A saw's motor slides on a shelf to tighten its V-belt. An M8 bolt pushes the motor's foot away, and this part is the fixed thread for that bolt.

Datum: the shelf's top face and front edge.

- The shelf is 15 mm thick. Its front edge has two M6 threads, 12 mm deep, 40 mm apart and 7.5 mm below the top face.
- The motor's foot lies on the shelf, 13 mm thick, with its edge 17 mm behind the shelf's front edge.
- The bolt must press near the middle of the foot's thickness, midway between the two M6 threads.
- Push: up to 1 kN when the belt is tightened.
- Adjusted a few times a year; dusty, some oil.
- 300 a year.

A bolt pushing above the shelf tries to tip its support back, so the plate is screwed flat against the shelf's edge and heels against it below the screws.

The M8 thread sits 7 mm above the shelf, near the middle of the 13 mm foot. It is 14.5 mm above the two 6.6 mm fixing holes.

The plate is 10 mm thick because the M8 thread runs in it directly: 1.25 diameters of engagement, with no welded nut. Bending is then slight. 1 kN x 14.5 mm over the 53 mm left beside the holes gives 16 N/mm².

Tipping about the shelf's lower edge, 1 kN at 22 mm is held by the screws at 7.5 mm: 2.9 kN, or about 1.5 kN per M6.

The outline is 66 x 41 mm with 5 mm corners, laser-cut from S235, then drilled and tapped. Zinc plating leaves the adjusting thread free to turn.

CAD program (CadQuery, mm):

```python
"""Jack plate. The shelf's top face is y = 114 and its front edge z = -197, with z pointing out of that edge; the M8 thread is at x = 690."""

import cadquery as cq

MOTOR_S = 214
MOTOR_H = 100
SHELF_S = MOTOR_S - MOTOR_H
SHELF_T = 15
SHELF_W1 = -197
JACK_X, JACK_S, JACK_T = 690, SHELF_S + 7, 10  # a screw pushes the motor's foot to tension the belt
JACK_SCREWS = [(JACK_X + x, SHELF_S - SHELF_T / 2) for x in (-20, 20)]
METRIC = {4: (0.7, 4.5, 7, 3, 7, 2.8, 3.2), 5: (0.8, 5.5, 8.5, 4, 8, 3.5, 4.7), 6: (1, 6.6, 10, 5, 10, 4, 5.2), 8: (1.25, 9, 13, 6, 13, 5.3, 6.8),
          10: (1.5, 11, 16, 8, 16, 6.4, 8.4), 12: (1.75, 13.5, 18, 10, 18, 7.5, 10.8), 16: (2, 17.5, 24, 14, 24, 10, 14.8), 20: (2.5, 22, 30, 17, 30, 12.5, 18)}

bottom, top = SHELF_S - SHELF_T - 5, JACK_S + 14

plate = (
    cq.Workplane("XY", origin=(JACK_X, bottom, SHELF_W1))
    .box(66, top - bottom, JACK_T, centered=(True, False, False))
    .edges("|Z")
    .fillet(5)
)
plate = plate.faces(">Z").workplane(origin=(0, 0, 0)).pushPoints(JACK_SCREWS).hole(METRIC[6][1])
plate = plate.faces(">Z").workplane(origin=(0, 0, 0)).pushPoints([(JACK_X, JACK_S)]).hole(8)

result = plate
```
